The surface of an oven rack is mostly a row of these wires, side by side at 25 mm pitch. Each lies across three parallel 7 mm bars in one plane: a front bar as datum, a middle bar at 200 mm and a rear bar at 400 mm, all measured between axes. A 9 kg dish spans at least eight wires, so each takes 11 N between two bars. Hands and cloths touch the rack's front edge, the oven reaches 260 °C, and with 52 in a range the yearly need is 156,000.

At this number the wire must have one simple bend and a rounded cut at each end, and nothing more. It runs straight over the three bars, then turns down round the outside of the front and rear ones. No cut end faces the cook or the dish. The front tails end 2.5 mm below the underside of the bar, where fingers and cloths curl round it, and a square cut would scratch and snag them. Both cut ends are therefore rounded to a 1 mm radius before the wires are welded.

Taken as a simple beam over 200 mm, 11 N gives 0.55 Nm. In 3 mm wire that is 207 MPa, and the middle bar's continuity lowers it. In 2.5 mm wire it would be 359 MPa, more than the S355 drawn wire can stand.

The bend's centreline radius is 5 mm: half the bar plus half the wire. The wire therefore hugs each end bar, touching it from above to the outside, which suits resistance welding. The tails end 6 mm below the bars' axes. Chrome plating follows once the rack is welded.

CAD program (FreeCAD, mm):

```python
"""Long wire."""

import math

import FreeCAD as App
import Part
from FreeCAD import Vector

RACK_D = 7
RACK_DEPTH = 400
WIRE_D = 3
WRAP = (RACK_D + WIRE_D) / 2
END_R = 1  # rounds the cut ends, for fingers and cloths

length = RACK_DEPTH
d = WIRE_D

k = WRAP * math.sqrt(0.5)
start = Vector(0, -WRAP, -6)
path = Part.Wire([
    Part.makeLine(start, Vector(0, -WRAP, 0)),
    Part.Arc(Vector(0, -WRAP, 0), Vector(0, -k, k), Vector(0, 0, WRAP)).toShape(),
    Part.makeLine(Vector(0, 0, WRAP), Vector(0, length, WRAP)),
    Part.Arc(
        Vector(0, length, WRAP), Vector(0, length + k, k), Vector(0, length + WRAP, 0)
    ).toShape(),
    Part.makeLine(Vector(0, length + WRAP, 0), Vector(0, length + WRAP, -6)),
])

profile = Part.Wire([Part.makeCircle(d / 2, start)])
result = path.makePipeShell([profile], True, False)
ends = [e for e in result.Edges if all(abs(v.Z + 6) < 1e-4 for v in e.Vertexes)]
result = result.makeFillet(END_R, ends)
Part.show(result)
```
